- Sits on the floor of a pallet truck's fork and holds a cross pin, 12 mm in diameter and 100 long. The pin guides the lift's slider and is its last mechanical stop.
- Datum: the fork floor's upper face, with the pin's axis overhead. The axis is 17.65 above the floor, square to the fork.
- The slider's two bars run either side, inner faces 62 apart. Their slots ride on the pin's ends.
- Moving links and rollers leave 43 free toward the heel and 38 toward the tip, measured from the pin. The cap is 61.9 above the floor at its lowest.
- The floor is 6.35 steel. It can be reached from below, but nothing may project there.
- A stop met at crawling speed puts up to 10 kN along the fork, possibly all on one pin.
- The slider is assembled round block and pin before both go into the fork.
- 1,200 a year.

A stop load of 10 kN acts 17.65 mm above the floor, so the block must resist tipping as well as sliding. I make it 48 mm long, 61.4 wide and 30 high, milled from S235 flat bar. The width leaves 0.3 mm to each slider bar.

Two M8 threads, tapped from below, take countersunk screws through the fork floor, so nothing projects underneath. They sit on a diagonal, 15 mm either side of the pin, which lets them resist tipping in both directions. Tipping about one end, the far screw carries at most 10,000 × 17.65/39 = 4.5 kN.

The 15 mm offset also keeps the threads clear of the cross bore, with 5 mm of steel between them. The bore is reamed to 11.97 mm, so the 12 mm pin is a press fit and needs no clip among the moving links.

The part in FreeCAD (millimetres):

```python
"""Guide block."""

import FreeCAD as App
import Part
from FreeCAD import Vector

T6 = 6.35
PIN_FIT = 0.03
BASE_Z = (17, 82.5)
FLOOR_Z = BASE_Z[0] + T6
GUIDE_Z = 41
GUIDE_PIN = 12
GUIDE = (61.4, 48, 30)
GUIDE_SCREWS = [(15, 15), (-15, -15)]

length, width, height = GUIDE
block = Part.makeBox(length, width, height, Vector(-length / 2, -width / 2, 0))

pin_hole = Part.makeCylinder(
    (GUIDE_PIN - PIN_FIT) / 2,
    length + 2,
    Vector(-length / 2 - 1, 0, GUIDE_Z - FLOOR_Z),
    Vector(1, 0, 0),
)
screw_holes = [
    Part.makeCylinder(8 / 2, height + 2, Vector(x, y, -1)) for x, y in GUIDE_SCREWS
]

result = block.cut([pin_hole] + screw_holes)
Part.show(result)
```
